A drone's battery, 72 x 182 mm and 1.08 kg, is strapped down on a flat plastic deck 76 mm wide, and something between them must stop it from creeping when the aircraft tilts by 30°, which is a pull of 5.3 N. Measured from the battery's centre, four screws in the deck at (±32, -59) and (±32, 23) must stay within reach of a key, through wells 6.6 mm across. It works outdoors, should add little weight and no more than 2 mm of height, and is needed 1,000 times a year.

Grip and weather resistance call for rubber, and EPDM sheet with an adhesive back needs only a steel-rule die, which is cheap at this volume. It sticks to the deck, so it stays when the battery is changed.

The pad is 70 x 170 x 1.5 mm, a little smaller than the battery, so no edge shows or peels. Three windows of 46 x 44 mm leave a frame with two cross bars. Friction depends mostly on the strap's force and little on the area, so the windows cost little grip and take away half the weight: about 10 g remain.

Four 6.6 mm cut-outs lie over the screw wells. At x = 32 they just break through the long edges, which does no harm in a glued sheet. The outer corners have a 6 mm radius so that they don't lift.

The model, in CadQuery:

```python
"""Battery pad."""

import cadquery as cq

M3_HEAD_ROOM = 6.6
FRAME_X = 32
FRAME_YS = (-54, 28, 67)
DECK_POSTS = [(x, y) for y in FRAME_YS[:2] for x in (-FRAME_X, FRAME_X)]  # the deck's four screws, in the aircraft's plan, where the battery's centre is at y = BATTERY_Y
PAD = (70, 170, 1.5)
PAD_R = 6
BATTERY_Y = 5
PAD_WINDOWS = [(0, y, 46, 44, 4) for y in (-52, 0, 52)]
PAD_HOLES = {M3_HEAD_ROOM: [(x, y - BATTERY_Y) for x, y in DECK_POSTS]}  # a key reaches the deck's screws through these


def slab(width, height, thickness, radius):
    return (
        cq.Workplane("XY")
        .box(width, height, thickness, centered=(True, True, False))
        .edges("|Z")
        .fillet(radius)
    )


thickness = PAD[2]

sheet = slab(*PAD, PAD_R)
for x, y, width, height, radius in PAD_WINDOWS:
    sheet = sheet.cut(slab(width, height, thickness, radius).translate((x, y, 0)))
for d, places in PAD_HOLES.items():
    sheet = sheet.cut(cq.Workplane("XY").pushPoints(places).circle(d / 2).extrude(thickness))

result = sheet
```
